At the back of our orchard carrier, below the load bed, a panel has to carry the rear camera and the tailgate's two hinge lugs. Sizes are from the centre line (x) and the ground (z).

The bed's top is at z 588. The corner posts' 2 mm sheet ends at x ±441, in line with this panel, and runs from z 520 to above the bed. Two frame rails, 40 wide, end against its inner face at x ±298, z 486 to 546. The hinge lugs are 8 thick and stand on the outer face at x ±404.5, from z 526 to 588.

The camera's front, 202 × 34 with round ends, looks out at x 0, z 490. Its 252 × 46 flange lies on the inner face, with M4 studs at x ±117. A 272 × 82 trim plate covers the outside.

On a 15° slope 300 kg of crates lean on the gate with 760 N; the hinges take half, 190 N each. It is outdoors all year. 50 a year.

A flat sheet joins all of these, so it needs no folds: 2 mm S235, laser-cut, welded to rails, posts and lugs and painted.

The panel is 882 wide and fills the gap between the posts. Its top is level with the bed at z 588. Toward both ends its lower edge is at z 520, which still backs the full height of the lugs. In the middle it drops to z 440 over a width of 320, since the trim plate reaches down to z 449. The sides of this tongue slope out to x ±240, so there is no sharp step beside the camera.

The camera looks through a slot of 204 × 36, 1 mm clear all round, and its studs pass 4.5 mm holes.

The hinge load of 190 N is small, but the rails alone can't take it. A lug stands 86.5 mm outboard of its rail's side, and 190 N there would bend the sheet, 68 high and 2 thick, with 16,400 N mm or about 360 MPa; S235 yields at 235. So each end of the panel must also be welded to the post's sheet, from z 520 to 588. Held on both sides of the lug, the sheet bears about 110 MPa. Below z 520 the rail ends stay open.

CAD program (CadQuery, mm):

```python
"""Tail skirt, drawn flat: x from the centre line, y up from the ground (the brief's z); the outer face is z = 0."""

import cadquery as cq

SHEET = 2
HALF_GAP = 441
Z_FLOOR = 588
Z_SKIRT = 520
Z_CHIN = 440
CAMERA_SLOT = (204, 36)
CAMERA_STUD = 117
REAR_CAMERA_AT = (0, 490)


def mirrored(half):
    """A whole outline from its half at +x."""
    return [*half, *((-x, y) for x, y in half[::-1] if x)]


skirt = (
    cq.Workplane("XY")
    .polyline(mirrored([(160, Z_CHIN), (240, Z_SKIRT), (HALF_GAP, Z_SKIRT), (HALF_GAP, Z_FLOOR)]))
    .close()
    .center(*REAR_CAMERA_AT)
    .slot2D(*CAMERA_SLOT)
    .pushPoints([(-CAMERA_STUD, 0), (CAMERA_STUD, 0)])
    .circle(4.5 / 2)
    .extrude(-SHEET)
)

result = skirt
```
